Body-side half of a drone arm's fold joint. Datum: x outward along the arm from the fold, y sideways, z up.

- Inner tube: 30 mm outside, 27 mm inside, glued in, ends at x = -3; upright M3 bolts at x = -39 and -25, antenna lead at x = -11.
- Pivot: upright M5 bolt at y = 26. The outer half turns 132° on it, with leaves at z = ±2.5 to ±7 and ±13.5 to ±18.
- Outer tube: 30 mm, from x = 4. The outer half is cut away round it for y below 0.35, up to x = 44.3; this part fills that space.
- A lock sleeve wedges over both from x = 16, where its bore is 39.5 mm and narrows 1:12.
- A stowage clip, 24 mm high, hangs on an upright M3 bolt at (-7, -26).
- Leads pass through the middle.
- Load: 150 N upward at x = 395.
- Outdoors, -20 to 50 °C; 8,000 a year.

The joint must carry 150 N x 0.395 m = 59 N m without play. I mould it in PA6-GF30 along the arm, so that socket, leaves and tongue all leave the tool along one line. Both tube seats, the pivot and the bolt holes are drilled afterwards in one jig, which lines them up. The socket is moulded 30.7 mm wide at its mouth and tapers, so the 30.25 mm drill cuts only its inner 22 mm; glue fills the gap round the tube.

The tongue is a half shell, 44 mm long, that lies on the outer tube. Its outside follows the sleeve's cone, and its edges stand 0.05 mm from the outer half, so that they bear on it before the tongue can twist. A swelling behind it carries its wall back into the socket.

Three leaves fit between the outer half's four. The upper and lower eyes are 6 mm thick, the middle one 4.5 mm, and a gusset ties them to the socket. I estimate 75 MPa in the worst eye, which needs a load test.

Half a ring on the pivot's side, with a 26 mm bore, keeps the leads off the tube's end. Flats above and below seat the cross bolts.

CAD program (CadQuery, mm):

```python
"""Inner hinge."""

import math
import cadquery as cq

BORE_DRAFT = 0.6
CLEAR = {3: 3.4, 4: 4.5}  # clearance holes for M3 and M4
LEAD_IN = 0.6  # the chamfer in the socket's mouth and round the tongue's tip
PIVOT_Y = 26
TUBE_D = 30
SOCKET_LENGTH = 48
INNER_STOP = 3
TONGUE = 44
OUTER_STOP = 4
SLEEVE_FROM = 14
HINGE_SEAT = TUBE_D + 0.25
HINGE_BORE, HINGE_COLLAR, CONE_D, COLLAR_END, PAD_Z = 26, 38, 40, 11, 19.7
TAPER = 1 / 24
SPLIT_Y, SPLIT_GAP = 0.35, 0.05  # the tongue's edges bear on the outer half, so that it can't twist in the sleeve
LEAF, LEAF_PITCH, KNUCKLE_R, KNUCKLE_FOOT, GUSSET, PIVOT_HOLE = 4.5, 4.75, 6.8, 4, 20, 5.1
EYE_T = 6  # the inner half's upper and lower eyes, each held between two leaves of the outer half
HINGE_BOLTS = (-39, -25)
AERIAL_X = -11
CLIP_BOLT = (-7, -26)
CLIP_HALF = 12
LUG_T = 3.2


def slope(degrees):
    return math.tan(math.radians(degrees))


def slab(points):
    return cq.Workplane("XY").workplane(offset=-20).polyline(points).close().extrude(40)


def turned(points):
    """A profile of (radius, x) revolved about X."""
    return cq.Workplane("XY").polyline([(x, r) for r, x in points]).close().revolve(360, (0, 0, 0), (1, 0, 0))


def bores(points, d):
    """Holes along Z, right through the part."""
    return cq.Workplane("XY").workplane(offset=-30).pushPoints(points).circle(d / 2).extrude(60)


AERIAL_HOLE = CLEAR[4]


def pad_z(x):
    """Height of the flat on the inner hinge that the cross bolts bear on."""
    return PAD_Z + (x + SOCKET_LENGTH) * slope(BORE_DRAFT)


def comb(outline, heights, t=LEAF):
    """Leaves of that outline at those heights, thickest at the parting."""
    layers = cq.Workplane("XZ").workplane(offset=-40)
    sides = [(x, t / 2 - abs(x) * slope(BORE_DRAFT)) for x in (-SOCKET_LENGTH, 0, 10)]
    for z in heights:
        layers = layers.polyline([(x, z + h) for x, h in sides] + [(x, z - h) for x, h in reversed(sides)]).close()
    return outline.intersect(layers.extrude(80))


TONGUE_SEAT = OUTER_STOP - 1.5
EYE_Z = 2 * LEAF_PITCH + (EYE_T - LEAF) / 2


def cone(x, less=0):
    """The lock's cone so far from the pivot, as (radius, place)."""
    return CONE_D / 2 - (x - COLLAR_END) * TAPER - less, x


bore, collar, seat = HINGE_BORE / 2, HINGE_COLLAR / 2, TUBE_D / 2

eye = cq.Workplane("XY", origin=(0, PIVOT_Y, -20)).circle(KNUCKLE_R).extrude(40)
knuckle = eye.union(slab([(0, KNUCKLE_FOOT), (0, PIVOT_Y), (-4.6, PIVOT_Y + 4.6), (-GUSSET, 17), (-GUSSET, KNUCKLE_FOOT)]))
knuckles = (
    comb(knuckle, [-EYE_Z, 0, EYE_Z])
    .union(comb(eye, [-EYE_Z, EYE_Z], EYE_T))
    .cut(bores([(0, PIVOT_Y)], PIVOT_HOLE))
)

# carries the tongue's wall back into the socket
swell = turned([(0, -24), (17.6, -24), (CONE_D / 2 - 0.2, -14), (CONE_D / 2, 0), (0, 0)]).intersect(
    cq.Workplane("XY").box(24, 30, 60).translate((-12, -15, 0))
)

split = SPLIT_Y - SPLIT_GAP
tongue = turned([(0, 0), (CONE_D / 2, 0), cone(SLEEVE_FROM), cone(TONGUE - LEAD_IN), cone(TONGUE, LEAD_IN), (0, TONGUE)]).intersect(
    cq.Workplane("XY")
    .workplane(offset=-30)
    .polyline([(0, -30), (TONGUE, -30), (TONGUE, split - TONGUE * slope(BORE_DRAFT)), (0, split)])
    .close()
    .extrude(60)
)

lug = slab([(0, -8), (-16, -8), (-16, -18), (-11, CLIP_BOLT[1] - 4.5), (0, CLIP_BOLT[1] - 5)])
lugs = comb(lug, [s * (CLIP_HALF + LUG_T / 2) for s in (-1, 1)], LUG_T).cut(bores([CLIP_BOLT], CLEAR[3]))

pads = (
    cq.Workplane(cq.Plane(origin=(0, 0, 0), xDir=(0, 1, 0), normal=(-1, 0, 0)))
    .rect(10, 2 * pad_z(0))
    .extrude(SOCKET_LENGTH, taper=BORE_DRAFT)
)

# keeps the leads off the tube's end as the arm folds
guard = turned([(bore, -INNER_STOP), (seat + 1, -INNER_STOP), (seat + 1, 0), (bore + 1, 0), (bore, -1)]).intersect(
    cq.Workplane("XY").box(INNER_STOP, 19, 40).translate((-INNER_STOP / 2, 10.5, 0))
)

# The tube seats, each with the shoulder that the drill's cone leaves
socket_r = HINGE_SEAT / 2
socket_seat = turned([(0, -SOCKET_LENGTH - 1), (socket_r, -SOCKET_LENGTH - 1), (socket_r, -INNER_STOP), (0, -INNER_STOP + socket_r * slope(31))])
tongue_seat = turned([(0, TONGUE + 1), (seat, TONGUE + 1), (seat, TONGUE_SEAT), (0, TONGUE_SEAT - seat * slope(31))])

inside = (
    turned([(0, -SOCKET_LENGTH), (seat + 0.35 + LEAD_IN, -SOCKET_LENGTH), (seat + 0.35, LEAD_IN - SOCKET_LENGTH), (seat - 0.1, -INNER_STOP),
            (seat - 0.55, -INNER_STOP), (seat - 0.05, TONGUE), (0, TONGUE)])
    .cut(guard)
    .union(socket_seat.rotate((0, 0, 0), (1, 0, 0), 180))
    .union(tongue_seat.rotate((0, 0, 0), (1, 0, 0), 180))
)

result = (
    turned([(0, -SOCKET_LENGTH), (17.5, -SOCKET_LENGTH), (18, -14), (collar - 0.3, -14), (collar, 0), (0, 0)])
    .union(swell)
    .union(pads)
    .union(knuckles)
    .union(lugs)
    .union(tongue)
    .cut(inside)
    .cut(bores([(x, 0) for x in HINGE_BOLTS], CLEAR[3]))
    .cut(bores([(AERIAL_X, 0)], AERIAL_HOLE))
)
```
